Background: the yoke that joins a robot's shoulder to its upper arm is hollow and holds a cable coupling. Its rear opening needs a removable closure.

- Yoke's rear face: 78 mm (x) by 91 mm (y), centred on the datum, between two cheeks whose inner faces are 91 mm apart.
- Opening: 72 x 62 mm, corners R6, plus a 12 mm wide slot from it to the +y edge, where the coupling lies.
- M2.5 threads in the rear face at (±17.5, ±41.5).
- It keeps dust out and the cable in; nothing bears on it.
- It must lift off with the cheeks removed.
- 20 needed a year.

With no load to carry, a flat sheet is enough: 1 mm 5052-H32, cut by laser in one operation, with no bends.

It measures 77.6 x 90.4 mm. That covers the opening and the coupling's slot almost to the edge, and leaves 0.3 mm to each cheek, so it cannot hold the cheeks off the yoke. The corners are rounded by 1 mm.

Four 2.9 mm holes match the M2.5 threads. They lie on the solid lands beyond the 62 mm opening, so the screws clamp the sheet flat against metal.

CAD program (FreeCAD, mm):

```python
"""Shoulder yoke lid."""

import FreeCAD as App
import Part
from FreeCAD import Vector

CLEAR = {1.6: 1.8, 2: 2.4, 2.5: 2.9, 3: 3.4, 4: 4.5, 5: 5.5, 6: 6.6}

side = 90
half = side / 2
lid_screws = [(x, s * (half - 3.5)) for x in (-17.5, 17.5) for s in (-1, 1)]

YOKE_SIDE = 84
YOKE_STEP = 3
LID = 1


def rounded(width, height, radius, thickness):
    box = Part.makeBox(width, height, thickness, Vector(-width / 2, -height / 2, 0))
    corners = [e for e in box.Edges if e.BoundBox.ZLength > thickness / 2]
    return box.makeFillet(radius, corners)


lid = rounded(YOKE_SIDE - 2 * YOKE_STEP - 0.4, side + 0.4, 1, LID)
holes = [Part.makeCylinder(CLEAR[2.5] / 2, LID + 2, Vector(x, y, -1)) for x, y in lid_screws]

result = lid.cut(holes)
Part.show(result)
```
